The lid under a drone's motor housing also has to cool the speed controller, which carries 11 A in hover and about 25 A at peak, in the rotor's downwash. The housing is round, 87 mm across, and cut off flat 40 mm from its centre on the arm's side, where the arm's sleeve hangs lower than the lid's seat. It has M2.5 threads at radius 39.5, at 45° and every 90° from the arm's line.

The controller, 56 mm long on the arm's line and 36 mm wide, lies inside on a silicone pad, 54 x 34 x 0.5 mm and 3 W/mK, with its centre 6 mm beyond the housing's centre, away from the arm. It has two M3 threads on the arm's line, 20 either side of its own centre. Damp air may get in and condense, and the water has to leave again. The yearly need is 300.

Using the lid as the heat sink saves a separate one: the controller is screwed flat to its inside, and its outside lies in the moving air. The pad adds only 0.5 mm / (3 W/mK x 54 x 34 mm), about 0.09 K for each watt.

Sheet aluminium does the rest. 5052, 1.5 mm thick, spreads the heat well beyond the controller's outline, resists weather and comes off the laser finished except for tumbling and black anodising. The flat edge stops 0.4 mm short of the arm's sleeve, so the lid seats on the housing and not against the sleeve.

Six clearance holes take the four lid screws and the two controller screws. A 2 mm drain sits 30 mm toward the arm, beyond the end of the controller and its pad, where neither can cover it.

The model, in FreeCAD:

```python
"""Pod cover."""

import math

import FreeCAD as App
import Part
from FreeCAD import Vector

CLEAR = {2: 2.2, 2.5: 2.9, 3: 3.4, 4: 4.5}  # ISO 273


def polar(radius, angle):
    return radius * math.cos(math.radians(angle)), radius * math.sin(math.radians(angle))


POD_D = 87
POD_FLAT = -40
COVER_T = 1.5
COVER_SCREWS = [polar(39.5, 45 + 90 * k) for k in range(4)]  # M2.5
COVER_DRAIN = (-30, 0)
ESC_X = 6
ESC_SCREWS = [(ESC_X - 20, 0), (ESC_X + 20, 0)]  # M3

flat_x = POD_FLAT + 0.4
flat_y = math.sqrt((POD_D / 2) ** 2 - flat_x**2)
low, high = Vector(flat_x, -flat_y, 0), Vector(flat_x, flat_y, 0)
outline = Part.Wire([
    Part.Arc(low, Vector(POD_D / 2, 0, 0), high).toShape(),
    Part.LineSegment(high, low).toShape(),
])
cover = Part.Face(outline).extrude(Vector(0, 0, COVER_T))

holes = []
for points, d in ((COVER_SCREWS, CLEAR[2.5]), (ESC_SCREWS, CLEAR[3]), ([COVER_DRAIN], 2)):
    for x, y in points:
        holes.append(Part.makeCylinder(d / 2, COVER_T + 2, Vector(x, y, -1)))
cover = cover.cut(holes)

result = cover
Part.show(result)
```
